Inside a linear stage, this part turns a screw's rotation into the carriage's travel.

- Screw: stainless Tr8x2, right-handed, 8 over the crests, 5.5 at the root, 30 degree thread. Its groove is 0.65 wide at the root. It is greased and turns at up to 1,200 rpm.
- Carriage: 11 H7 seat, 14 deep, opening into a pocket 2 deep, 22.5 wide and 14.5 high. Four M3 threads lie on a 16 circle about the axis, 30 degrees above and below horizontal.
- The M3 screws are 6 long, and their threads in the carriage are 4.5 deep. Their 5.5 mm heads are the carriage's end stop.
- Thrust: 35 N running, 55 N creeping, 110 N in a stall, both ways.
- The screw may lie 0.08 off the seat's axis and must not bind.
- Lost motion: under 0.1.
- Make 1,500 a year.

Lost motion and misalignment pull against each other here, and the thread's width settles both. A groove 0.60 wide at an 8.5 root leaves 0.05 mm of backlash. On 15 degree flanks that gives 0.1 mm of radial freedom, enough for the 0.08.

Acetal slides well on greased stainless steel and cuts cleanly. The thread and the 10.97 mm body are turned in one chucking, so the body centres the thread in its seat. The flange's flats and holes are milled afterwards.

The nut is 15 long. Between its countersunk mouths about six turns bear fully, with 22 mm² each, so a stall presses 110 / 134 = 0.8 MPa. Wear in long running is still to be tested.

The flange is 22 wide but cut to 14 high to enter the pocket. At 2.5 thick it leaves the screws 3.5 mm in their threads, and it stands 0.5 proud of the carriage.

CAD program (FreeCAD, mm):

```python
"""Lead nut."""

import math
import FreeCAD as App
import Part
from FreeCAD import Vector

EDGE = 0.3
CLEAR = {2.5: 2.9, 3: 3.4}
LEAD = 2
THREAD_ANGLE = 30
NUT_BORE_D = 6
NUT_ROOT_D = 8.5
NUT_ROOT_W = 0.6
NUT_L, NUT_D, NUT_MOUTH_D = 15, 10.97, 8.8  # its body is the pilot that centres it in the carriage
FLANGE_D, FLANGE_FLATS, FLANGE_T, FLANGE_R = 22, 14, 2.5, 2.5
NUT_PCD, NUT_HOLE_ANGLE = 16, 30


def polar(radius, angle):
    return radius * math.cos(math.radians(angle)), radius * math.sin(math.radians(angle))


NUT_POINTS = [polar(NUT_PCD / 2, side + way * NUT_HOLE_ANGLE) for side in (0, 180) for way in (-1, 1)]


def thread_groove(root_d, root_w, open_d, turns):
    """A trapezoidal groove about z, starting on +x at z = 0."""
    open_w = root_w + abs(open_d - root_d) * math.tan(math.radians(THREAD_ANGLE / 2))
    path = Part.Wire(Part.makeLongHelix(LEAD, turns * LEAD, root_d / 2, 0).Edges)
    corners = [(root_d / 2, -root_w / 2), (root_d / 2, root_w / 2), (open_d / 2, open_w / 2), (open_d / 2, -open_w / 2)]
    profile = Part.makePolygon([Vector(x, 0, z) for x, z in corners + corners[:1]])
    return path.makePipeShell([profile], True, True)


def flange_plate():
    disc = Part.makeCylinder(FLANGE_D / 2, FLANGE_T)
    flats = Part.makeBox(2 * FLANGE_D, FLANGE_FLATS, FLANGE_T, Vector(-FLANGE_D, -FLANGE_FLATS / 2, 0))
    plate = disc.common(flats).removeSplitter()
    corners = [
        e for e in plate.Edges
        if abs(e.CenterOfMass.z - FLANGE_T / 2) < 1e-4 and abs(abs(e.CenterOfMass.y) - FLANGE_FLATS / 2) < 1e-4
    ]
    return plate.makeFillet(FLANGE_R, corners)


nut = Part.makeCylinder(NUT_D / 2, NUT_L)
nut = nut.makeChamfer(EDGE, [e for e in nut.Edges if e.CenterOfMass.z > NUT_L - 1e-4])
nut = nut.fuse(flange_plate()).removeSplitter()

lead_in = (NUT_MOUTH_D - NUT_BORE_D) / 2
nut = nut.cut(Part.makeCylinder(NUT_BORE_D / 2, NUT_L))
nut = nut.cut(Part.makeCone(NUT_MOUTH_D / 2, NUT_BORE_D / 2, lead_in))
nut = nut.cut(Part.makeCone(NUT_BORE_D / 2, NUT_MOUTH_D / 2, lead_in, Vector(0, 0, NUT_L - lead_in)))

for x, y in NUT_POINTS:
    nut = nut.cut(Part.makeCylinder(CLEAR[3] / 2, FLANGE_T, Vector(x, y, 0)))

# the groove runs out past both ends; a quarter turn along its helix keeps its joints off the bore's seam
groove = thread_groove(NUT_ROOT_D, NUT_ROOT_W, NUT_BORE_D - 0.4, math.ceil(NUT_L / LEAD) + 2)
groove = groove.rotated(Vector(0, 0, 0), Vector(0, 0, 1), 90).translated(Vector(0, 0, LEAD / 4 - LEAD))
nut = nut.cut(groove)

result = nut
Part.show(result)
```
